Where a robot's cable bundle leaves the hollow swivel axis, it must be tied to the part that turns, so that the twist stays in the stretch below.

Datum: the swivel axis and the milled face that carries the threads. The cast top round it, which the bundle comes out of, stands 4 to 7 mm higher.

- The bundle rises along the axis through a 58 mm hole. It is to be tied 66 mm above the face, with its middle 7 mm from the axis on the stay's side.
- A fixed tube of 49 mm bore ends 1 mm below the face. Nothing may touch it.
- Fixing: two M4 threads, 14 mm apart, 61 mm from the axis, in a milled strip 30 mm wide that ends 78 mm from the axis.
- Pull on the tie: about 50 N, either way, at every swing.
- Dry, dusty shop; 300 a year.

A tie needs a finger beside the bundle, and the threads are 61 mm away, so the simplest shape is an L from one strip: laser cut, one fold, zinc plated.

The strip is 24 mm wide, to lie in the 30 mm milled track. The foot is 48 mm long and puts the finger's face 19 mm from the axis, 12 from the bundle's middle. It stays flat on the face and so passes 1 mm over the fixed tube. The finger is 76 mm high, which leaves 10 mm above the tie.

S355 3 mm thick is enough: 50 N at 66 mm is 3.3 N m, and on a 24 × 3 section that makes 92 MPa. The fold has an inner radius of 3 mm. Corners are rounded by 3 mm and the piece is tumbled, because wires lie against it. The two 4.5 mm holes sit 6 mm from the foot's end, with room for a driver behind the finger.

The model, in CadQuery:

```python
"""Cable stay. The finger to which the cable bundle is tied where it leaves the swivel axis.

z = 0 is the milled face. x = 0 is the foot's end, 67 mm from the swivel axis, and x runs toward that axis.
"""

import cadquery as cq

CLEAR = {2.5: 2.9, 3: 3.4, 4: 4.5, 5: 5.5, 6: 6.6, 8: 9, 10: 11, 12: 13.5, 16: 18}

STAY_THICK, STAY_FOOT, STAY_HIGH, STAY_SCREWS = 3, 42, 76, 14  # cable stay: sheet, finger to screws, finger, screw spacing
STAY_EDGE = 6

length = STAY_FOOT + STAY_EDGE
bend = 2 * STAY_THICK  # outer radius of the square fold; its inner radius is the thickness

stay = (
    cq.Workplane("XZ")
    .lineTo(length - bend, 0)
    .tangentArcPoint((length, bend), relative=False)
    .lineTo(length, STAY_HIGH)
    .lineTo(length - STAY_THICK, STAY_HIGH)
    .lineTo(length - STAY_THICK, bend)
    .tangentArcPoint((length - bend, STAY_THICK), relative=False)
    .lineTo(0, STAY_THICK)
    .close()
    .extrude(12, both=True)
)

# round corners at the foot's end and at the finger's tip
stay = stay.edges("|Z and <X").fillet(3)
stay = stay.edges("|X and >Z").fillet(3)

screws = (
    cq.Workplane("XY")
    .pushPoints([(STAY_EDGE, STAY_SCREWS / 2), (STAY_EDGE, -STAY_SCREWS / 2)])
    .circle(CLEAR[4] / 2)
    .extrude(STAY_THICK)
)

result = stay.cut(screws)
```
